We need a cap over the motor end of a robot's wrist that keeps out coolant and comes off for service. It slides over a round spigot of 94.5 mm that stands 14 mm above a shoulder 98 mm across. The spigot carries an O-ring of 2.5 mm cord, 96.1 mm across when free, in a groove 8.7 to 12 mm above the shoulder, made to seal in a 95 mm bore. Four M3 threads go radially through the spigot's wall into the motor's room, 5 mm above the shoulder and 90° apart. Inside, leads loop up to 51.3 mm above the shoulder, with bends of 16 mm radius or more. Outside, the cap should follow the shoulder's diameter and rise no more than 60 mm, because the arm folds past it. 300 are wanted yearly.

Spinning suits a plain round cup at 300 a year: it needs one former, where a drawing tool wouldn't pay. 3003-H14 sheet of 1.5 mm gives 98 mm outside and the 95 mm bore that the O-ring wants.

The top is 54 mm above the shoulder and its inside 52.5 mm, so the leads have 1.2 mm to spare. The outer corner has a 12 mm radius, which the leads' wider bends clear.

The free O-ring is 1.1 mm larger than the bore, and a square rim would shear it. So the mouth is turned to a 20° cone, 2 mm long. It opens to 95 + 2 × 0.73 = 96.5 mm, which is wider than the ring, and its edges are rounded. The rim keeps 0.77 mm of metal.

On the way in, the four 3.4 mm screw holes also pass over the ring. The cup is therefore tumbled after drilling to take off the burrs, then painted. The rim stops 0.5 mm above the shoulder, so the cup never bottoms on paint.

The screws lie between the rim and the O-ring, which therefore doesn't keep coolant from their threads. They go in with a medium thread-locker, which seals the threads, and need it afresh each time the cap has been off.

CAD program (OpenSCAD, mm):

```openscad
// Wrist cover.

$fn = 192;
eps = 0.01;

CLEARANCE_M3 = 3.4;

COVER_SHEET = 1.5;
COVER_SEAM = 0.5;
COVER_SCREW_Z = 5;
// the cone that leads the O-ring into a cover, and the radii at its mouth and its foot
COVER_LEAD = 2;
COVER_LEAD_ANGLE = 20;
COVER_LEAD_ROUNDS = [0.3, 1];

WRIST_D = 98;
WRIST_HEIGHT = 54;
WRIST_RADIUS = 12;

function unit(v) = v / norm(v);

// The arc of radius r that rounds the corner between before and after.
function arc(before, corner, after, r) =
    let (
        u = unit(before - corner),
        v = unit(after - corner),
        half = acos(u * v) / 2,
        centre = corner + unit(u + v) * r / sin(half),
        first = corner + u * r / tan(half) - centre,
        last = corner + v * r / tan(half) - centre,
        start = atan2(first.y, first.x),
        sweep = sign(cross(first, last)) * (180 - 2 * half),
        steps = ceil(abs(sweep) * $fn / 360)
    )
    [for (i = [0 : steps]) centre + r * [cos(start + sweep * i / steps), sin(start + sweep * i / steps)]];

function xy(p) = [p[0], p[1]];

// An outline of (r, z) corners; a third number is a corner's radius.
module rounded_section(points) {
    n = len(points);
    polygon([
        for (i = [0 : n - 1])
            each len(points[i]) == 3
                ? arc(xy(points[(i + n - 1) % n]), xy(points[i]), xy(points[(i + 1) % n]), points[i][2])
                : [points[i]]
    ]);
}

// From the foot of the lead-in out over the rim.
module profile(d, height, radius) {
    r = d / 2;
    bore = r - COVER_SHEET;
    inner = height - COVER_SHEET;
    lip = COVER_LEAD_ROUNDS[0];
    foot = COVER_LEAD_ROUNDS[1];
    mouth = bore + COVER_LEAD * tan(COVER_LEAD_ANGLE);

    rounded_section([
        [bore, COVER_SEAM + COVER_LEAD, foot],
        [mouth, COVER_SEAM, lip],
        [r, COVER_SEAM],
        [r, height, radius],
        [0, height],
        [0, inner],
        [bore, inner, radius - COVER_SHEET]
    ]);
}

// Clearance holes for four M3 screws, looking outward.
module holes(d) {
    depth = COVER_SHEET + 1;
    for (k = [0 : 3])
        rotate([0, 0, 45 + 90 * k])
            translate([d / 2 - depth, 0, COVER_SCREW_Z])
                rotate([0, 90, 0])
                    cylinder(h = depth + eps, d = CLEARANCE_M3);
}

// A spun cup; its trimmed rim leaves a seam above the shoulder at z = 0
module cover(d, height, radius) {
    difference() {
        rotate_extrude() profile(d, height, radius);
        holes(d);
    }
}

cover(WRIST_D, WRIST_HEIGHT, WRIST_RADIUS);
```
